Crews wind our cable reel with a handle that has a 10 mm square shank. This shaft takes the handle and turns a pinion behind the reel's side plate.

Distances are from the plate's outer face, plus toward the crew. A brake block with a 20.1 mm bore grips the shaft from +7.5 to +15. A bronze bush, bored 18.04, carries it from +7.2 to -9.8. The pinion has a 12 mm square hole from -10 to -16.7, then a 24 mm recess. The turning drum begins at -20, and can float 0.6 mm toward the plate. The shaft must not shift along its axis.

Normal torque is 19 N m. Against a stuck cable it may reach 67 N m, with 2.4 kN sideways from the teeth at -13.5. Rain and grit get in. 100 a year.

The weakest place is the 12 mm square under the pinion. At 67 N m it sees 67,000 / (0.208 x 11.94³) = 190 MPa in shear. Soft stainless yields in shear at about 140, so I use 420, quenched and tempered. The hard surface also suits the bronze bush and the brake.

It is turned from bar. The 20 mm head holds the handle's socket, 9 mm deep, with 2.8 mm of wall at the square's corners, or 1.8 in the last 0.75 mm, which reaches into the neck. The socket is broached to 10.1 mm before the shaft is hardened: at 10.00 mm a 10 mm shank would have no play, and grit would jam it. The brake grips its outside. The neck is ground to 17.96 mm after hardening, for 0.08 mm of play in the bush.

The head's shoulder at +7.25 and the pinion, which seats on the neck's end at -10, hold the shaft lengthwise. They stand 17.25 mm apart and the bush is 17 long, which leaves 0.25 mm for the shaft to turn freely. With the shoulder at +7.5, where the brake begins, it could shift 0.5 mm. A circlip groove just behind the pinion's seat keeps the pinion on; the ring's 0.1 mm of slack in it adds to the shaft's play. The square's corners are rounded to 16 mm. The end stops at -19, 1 mm short of the drum. With the drum floated 0.6 mm toward it and the shaft pushed in by 0.05, until its shoulder meets the bush, 0.35 is left; a shoulder at +7.5 would leave only 0.1.

CAD program (CadQuery, mm):

```python
"""Socket shaft. Takes a crank with a 10 mm square, and drives the pinion by a 12 mm one; z = 0 is the side plate's face."""

import cadquery as cq

SLIP = 0.06
NECK_PLAY = 0.04
GEAR_W = 12
CRANK_D = 20
CRANK_NECK = 18
CRANK_SQUARE = 10.1  # with play for the crank's 10 mm shank
PINION_Y, PINION_SQUARE, PINION_CORNERS, PINION_SEAT, PINION_DISH = 7, 12, 16, 9.7, (45, 3)  # the dish: across, deep
BLOCK = (-31, 27, 18, 15)
SHOULDER = 7.25  # just clear of the bush's end


def groove(r, root, z, width):
    """Four corners of a groove in a half section, from z on."""
    return [(r, z), (root, z), (root, z + width), (r, z + width)]


PINION_FLOOR = PINION_Y + PINION_DISH[1]

top, r, flat, clip, end = BLOCK[3] + 0.5, (CRANK_NECK - NECK_PLAY) / 2, (PINION_SQUARE - SLIP) / 2, -PINION_Y - PINION_SEAT, -PINION_Y - GEAR_W
head = CRANK_D / 2 - 0.02

shaft = (
    cq.Workplane("XZ")
    .polyline([
        (0, top), (head - 0.5, top), (head, top - 0.5),
        (head, SHOULDER + 0.3), (head - 0.3, SHOULDER), (r, SHOULDER),
        (r, -PINION_FLOOR + 0.4), (r - 0.4, -PINION_FLOOR), (PINION_CORNERS / 2, -PINION_FLOOR),
        (PINION_CORNERS / 2, clip + 0.2), (flat, clip + 0.2),
        *groove(flat, 5.75, clip, -1.1),
        (flat, end + 0.3), (flat - 0.3, end), (0, end),
    ])
    .close()
    .revolve(360, (0, 0), (0, 1))
)

# the pinion's square
shaft = shaft.cut(
    cq.Workplane("XY", origin=(0, 0, -PINION_FLOOR))
    .circle(CRANK_NECK)
    .rect(2 * flat, 2 * flat)
    .extrude(-GEAR_W)
)

# the crank's socket
mouth = cq.Workplane("XY", origin=(0, 0, top))
shaft = shaft.cut(mouth.circle(CRANK_SQUARE / 2).extrude(-10.5))
shaft = shaft.cut(mouth.rect(CRANK_SQUARE, CRANK_SQUARE).extrude(-9))

result = shaft
```
